This is the hinge pin of a push chain in a window actuator. Measure everything from the chain's middle plane.

The pin turns in a hardened bush with a 4.07 mm bore, 6.9 mm long and centred on the plane. Outside it, on each side, sits an outer plate 1.2 mm thick with a 3.4 mm hole. The plates' inner faces must stay 3.55 mm from the plane, so that they never clamp the bush, and the pin must not turn in them or come loose. Where the chain is stored, the pin's ends slide in grooves 4.6 mm wide, whose floors lie 6.2 mm from the plane.

A hinge carries up to 610 N and folds by about 60 degrees round the sprocket. The chain is greased, but damp air reaches it. There are 32 in each actuator, so 640,000 a year.

At 640,000 a year the pin is cold-headed from 420 stainless wire, with both ends reduced in the header. The body is induction-hardened and ground to 4.04 mm, which leaves 0.03 mm of play in the bush. The ends stay soft, because they are riveted.

The shoulders stand 7.1 mm apart and set the distance between the plates, so riveting can't squeeze the 6.9 mm bush. In the plates the ends swell to fill the 3.4 mm holes. Heads of 4.2 mm then draw the plates onto the shoulders. The heads fit the 4.6 mm grooves, and the overall length of 11.8 mm leaves 0.3 mm to each floor. Their outer edges are tapered to run in easily.

The weakest section is the 3.4 mm neck. Half of 610 N over 9.1 mm² is 34 MPa in shear. On the bush the pressure is 610 / (4.04 x 6.9) = 22 MPa, modest for greased hard steel.

CAD program (CadQuery, mm):

```python
"""Chain pin. Both ends are riveted: they swell to fill the outer plates' holes, and draw the plates onto the shoulders."""

import cadquery as cq

PLATE_T = 1.2
CHAIN_BUSH_BORE = 4.1
BUSH_CLOSURE, PIN_PLAY = 0.03, 0.03  # the bush's bore closes up as it is pressed into the two inner plates, which lie between the outer ones; the play is what is left then
PIN_D, PIN_L, PIN_END_D, PIN_HEAD_D = CHAIN_BUSH_BORE - BUSH_CLOSURE - PIN_PLAY, 11.8, 3.4, 4.2
ROLLER_L = 4.2
ROLLER_PLAY = 0.3
INNER_Z = (ROLLER_L + ROLLER_PLAY) / 2  # inner faces of the inner plates, from the chain's middle
OUTER_Z = INNER_Z + PLATE_T + 0.1  # the pins' shoulders set it


def turned(profile):
    """Revolves the half section (r, z) about z."""
    return cq.Workplane("XZ").polyline(profile).close().revolve(360, (0, 0), (0, 1))


def pin_profile(end, body_d=PIN_D, shoulder=OUTER_Z):
    """z = 0 is the pin's middle; end: its profile from the shoulder to the axis."""
    half = [(body_d / 2, shoulder), *end]
    return [(r, -z) for r, z in half[::-1]] + half


face = OUTER_Z + PLATE_T
pin = turned(pin_profile([(PIN_END_D / 2, OUTER_Z), (PIN_END_D / 2, face), (PIN_HEAD_D / 2, face), (PIN_HEAD_D / 2, PIN_L / 2 - 0.4), (PIN_HEAD_D / 2 - 0.6, PIN_L / 2), (0, PIN_L / 2)]))

result = pin
```
